A cleaning robot watches the floor ahead with a small distance sensor behind its front cover. The bracket you are to design carries the sensor on an upright steel mast and sets its aim.

Datum: the mast's front face, midway between two M4 studs, 66 mm apart on a level line.

- The sensor's lens sits 50 mm ahead of the mast and 37 mm above the studs, and looks forward, 42° below level.
- From mounting face to lens the sensor measures 22 mm. Its case is 44 × 14 mm, and two M4 screws, 58 mm apart on a level line, hold it from the front. They screw into the bracket itself, without nuts.
- A camera sits on the same mast from 79 mm above the studs.

The sensor weighs 30 g. The lens is 833 mm above the floor, and the aim should stay within 1°. Indoors, dry, with vibration from the wheels. 1,500 a year.

At this height and angle, 1° of error moves the aim point about 32 mm along the floor, so the angle should come from the part and not from adjustment. A strip with one 42° bend does that: its foot lies flat on the mast, and its leg leans forward square to the sensor's view.

It is laser cut from mild steel, bent, tapped and powder coated. The sensor is far too light to strain it. The 3 mm thickness is for the threads: it gives the M4 screws about four turns, so no nuts are needed behind the leg.

The strip is 82 mm wide, which leaves 8 mm outside the centres of the stud holes. These are 4.5 mm, for clearance. The leg ends 10 mm beyond the sensor's middle line, about 61 mm above the studs, so it stays some 18 mm below the camera.

The model, in build123d:

```python
"""Range bracket. A strip with one bend: its foot lies on the front mast, and its leg leans forward.

Drawn where it stands in the robot: forward is -y, up is +z, and z = 0 is the floor. The brief's datum is at (0, -301.5, 796)."""

import math
from build123d import *

CAMERA_Z = 887
SHEET, BEND_R = 3, 4
MAST_T = 2
TANK_Y = -82
TANK_LONG = 426
END_ROOM = 4.5
TANK_FRONT = TANK_Y - TANK_LONG / 2
RANGE, RANGE_LENS, RANGE_TILT, RANGE_FOOT = ((44, 14, 22), 58), (0, -351.5, 833), 42, (66, 796)  # the sensor looks down through the front cover; foot: pitch and z of the bracket's studs
MAST_UNITS = {"wheel controller": ((140, 90, 34), 156, (-96, 520)), "brush controller": ((140, 90, 34), 156, (96, 520)), "computer": ((136, 110, 42), 152, (96, 660)),
              "camera": ((56, 24, 48), 72, (0, CAMERA_Z))}


def tan(degrees):
    return math.tan(math.radians(degrees))


def polar(radius, degrees):
    return radius * math.cos(math.radians(degrees)), radius * math.sin(math.radians(degrees))


def peg(d, start, way, length, draft=0):
    """A cylinder from a point along a direction; with draft it widens on the way."""
    at = Plane(start, z_dir=way)
    return Solid.make_cone(d / 2, d / 2 + length * tan(draft), length, at) if draft else Solid.make_cylinder(d / 2, length, at)


def facing(point, normal, across=(1, 0, 0)):
    normal, across = Vector(normal).normalized(), Vector(across)
    return Plane(point, across - normal * across.dot(normal), normal)


def rounded_outline(corners):
    """A polygon from corners (x, y, radius)."""
    with BuildSketch() as outline:
        Polygon(*[(x, y) for x, y, _ in corners], align=None)
        for x, y, radius in corners:
            if radius:
                fillet(outline.vertices().sort_by_distance((x, y, 0))[0], radius)
    return outline.sketch


def bores(at, points, d, deep=8):
    """Round holes through a plate that lies on a plane."""
    return [peg(d, at.from_local_coords((x, y, -deep / 2)), at.z_dir, deep * 1.5) for x, y in points]


def circle_of(pcd, count, first=45):
    return [polar(pcd / 2, first + 360 * k / count) for k in range(count)]


def unit_screws(pitch, x, y, turn=0):
    return [(x + dx, y + dy) for dx, dy in circle_of(pitch, 2, turn)]


MAST_UNIT_SCREWS = [p for _, pitch, at in MAST_UNITS.values() for p in unit_screws(pitch, *at)] + unit_screws(RANGE_FOOT[0], 0, RANGE_FOOT[1])
MAST_FRONT = TANK_FRONT - END_ROOM


def range_seat():
    """The face of the bracket that carries the range sensor."""
    return facing(RANGE_LENS, (0, -1, -tan(RANGE_TILT))).offset(-RANGE[0][2])


FRONT_MAST_FACE = Plane.XZ.offset(-MAST_FRONT)

seat, y = range_seat(), MAST_FRONT - MAST_T - SHEET
knee = seat.origin.Z - (y - seat.origin.Y) / tan(RANGE_TILT)
tip, back = seat.from_local_coords((0, 10)), seat.from_local_coords((0, 10, -SHEET))
with BuildPart() as bracket:
    with BuildSketch(Plane.YZ):
        low, outer_knee = RANGE_FOOT[1] - 9, knee + SHEET * tan(RANGE_TILT / 2)
        add(rounded_outline([(y, low, 0), (y + SHEET, low, 0), (y + SHEET, outer_knee, BEND_R + SHEET), (back.Y, back.Z, 0), (tip.Y, tip.Z, 0), (y, knee, BEND_R)]))
    extrude(amount=RANGE_FOOT[0] / 2 + 8, both=True)
    add(bores(FRONT_MAST_FACE, MAST_UNIT_SCREWS[-2:], 4.5) + bores(seat, unit_screws(RANGE[1], 0, 0), 4), mode=Mode.SUBTRACT)

result = bracket.part
```
